- Job: holds a pen square to the paper and slides to lift it.
- Datum: the outer face of the lift plate, on the pen's axis. The plate is 4 mm thick with a 17.8 mm hole, and rests on the guide sleeve when the pen is down.
- Sleeve: brass, bore 17.5 mm, 37 mm long, lightly greased.
- Motion: 5.5 mm outward, pushed by a crank 22 mm off the axis. It must not jam.
- Pens: up to 15 mm across, 20 g, clamped and centred by hand. A loose insert that carries the pen's shoulder needs a stop 39 mm inside the datum.
- A cap over the outer end clamps this part to the plate. Its screws lie on a radius of 14.3 mm; stay within 13 mm of the axis.
- 20 a year, indoors.

A 15 mm pen has to pass inside a 17.5 mm sleeve, which leaves little wall. The tube is 17.44 mm outside and 15.5 mm inside, so 0.97 mm thick. Aluminium turned from bar holds that size and roundness, and light grease lets it slide in the brass.

It reaches 41 mm inward, to the sleeve's far end. With the pen raised 5.5 mm, 31.5 mm is still guided. Pushed 22 mm off its axis, it would jam only above a friction of 31.5 / (2 x 22) = 0.7, far more than greased metal gives.

At the nose a 2 mm lip with a 13.5 mm opening stops the insert. The head, 24 mm across and 8 mm high, sits on the plate. Its 4.25 mm wall is tapped for three M3 screws at 120 degrees: two are set as a vee, and the third clamps the pen.

The model, in CadQuery:

```python
"""Pen tube. Z = 0 is the lift plate's outer face, and +Z points away from the paper, which stands nearly upright with +Y up.

The two lower pen screws, at 210 and 330 degrees, are set once and locked, as a vee; the upper one, at 90, clamps the pen.
"""

import cadquery as cq

LEAD_IN = 0.3
PEN_TUBE_D, PEN_TUBE_BORE, PEN_TUBE_L, PEN_HEAD_D, PEN_HEAD_H = 17.44, 15.5, 41, 24, 8  # pens to 15 mm
PEN_LIP_D = 13.5
PEN_LIP_L = 2
PEN_SCREW_ANGLES = (90, 210, 330)

bore, r, head, lip = PEN_TUBE_BORE / 2, PEN_TUBE_D / 2, PEN_HEAD_D / 2, PEN_LIP_L - PEN_TUBE_L
tube = (
    cq.Workplane("XZ")
    .polyline([
        (PEN_LIP_D / 2, -PEN_TUBE_L), (r - LEAD_IN, -PEN_TUBE_L), (r, LEAD_IN - PEN_TUBE_L), (r, 0), (head, 0), (head, PEN_HEAD_H),
        (bore + LEAD_IN, PEN_HEAD_H), (bore, PEN_HEAD_H - LEAD_IN), (bore, lip), (PEN_LIP_D / 2, lip),
    ])
    .close()
    .revolve(360, (0, 0), (0, 1))
)

screw_hole = cq.Workplane("YZ", origin=(0, 0, PEN_HEAD_H / 2)).circle(3 / 2).extrude(head + 1)  # M3
for angle in PEN_SCREW_ANGLES:
    tube = tube.cut(screw_hole.rotate((0, 0, 0), (0, 0, 1), angle))

result = tube
```
